A robot's battery slides in sideways over the floor plate, under two straps. Something at each end has to keep it from sliding out again, and one end must open for service.

1. Battery: 144 mm wide, 260 mm long, 4.8 kg. Leave about 0.5 mm of play at each end.
2. Floor plate: 4 mm thick, with two 4.5 mm holes 44 mm apart, centred on the battery's width and 6.5 mm beyond its end. Only the underside can be reached with a tool.
3. Sockets and handle on the battery's ends begin 23 mm above the floor; stay below 20 mm. Other units begin 14 mm beyond the battery's end.
4. Load: a 5 g bump, 4.8 × 5 × 9.81 = 235 N.
5. Two pieces a year, dry.

Screws from below mean that the threads belong in the stop itself. That makes it a plain bar of aluminium 6061, 60 x 12 x 6 mm, laser cut, with two M4 threads tapped right through in a jig.

The holes lie on the bar's centre line, 6 mm from its face, so the face stands 0.5 mm off the battery. Six millimetres of height give the M4 threads one and a half diameters of grip, and stay far below the sockets and the handle.

A bump of 235 N at the top edge tips the bar with 1.4 N m. Over the 6 mm from the screws to the far edge, that pulls about 235 N on two M4 screws together, which is little. The length of 60 mm leaves 8 mm beyond each screw. Corners are rounded to 3 mm, since hands pass here with the battery.

The model, in build123d:

```python
"""Battery stop. One at each end; with the left one and the cover over the robot's left side off, the battery is drawn out by its handle, from under its straps.
The origin is midway between the two holes, on top of the floor plate, 6.5 beyond the battery's end."""

from build123d import *

BATTERY_STOP = (60, 12, 6)
STOP_PITCH = 44
DOWN = (Align.CENTER, Align.CENTER, Align.MAX)
CUT = Mode.SUBTRACT


def spots(points, z=0):
    return [Pos(x, y, z) for x, y in points]


def holes(places, d, depth):
    """Round holes, each down from its place."""
    with Locations(*places):
        Cylinder(d / 2, depth, align=DOWN, mode=CUT)


STOP_HOLES = spots([(k * STOP_PITCH / 2, 0) for k in (-1, 1)], BATTERY_STOP[2])

with BuildPart() as stop:
    with BuildSketch():
        RectangleRounded(*BATTERY_STOP[:2], 3)
    extrude(amount=BATTERY_STOP[2])
    holes(STOP_HOLES, 4, BATTERY_STOP[2])

result = stop.part
```
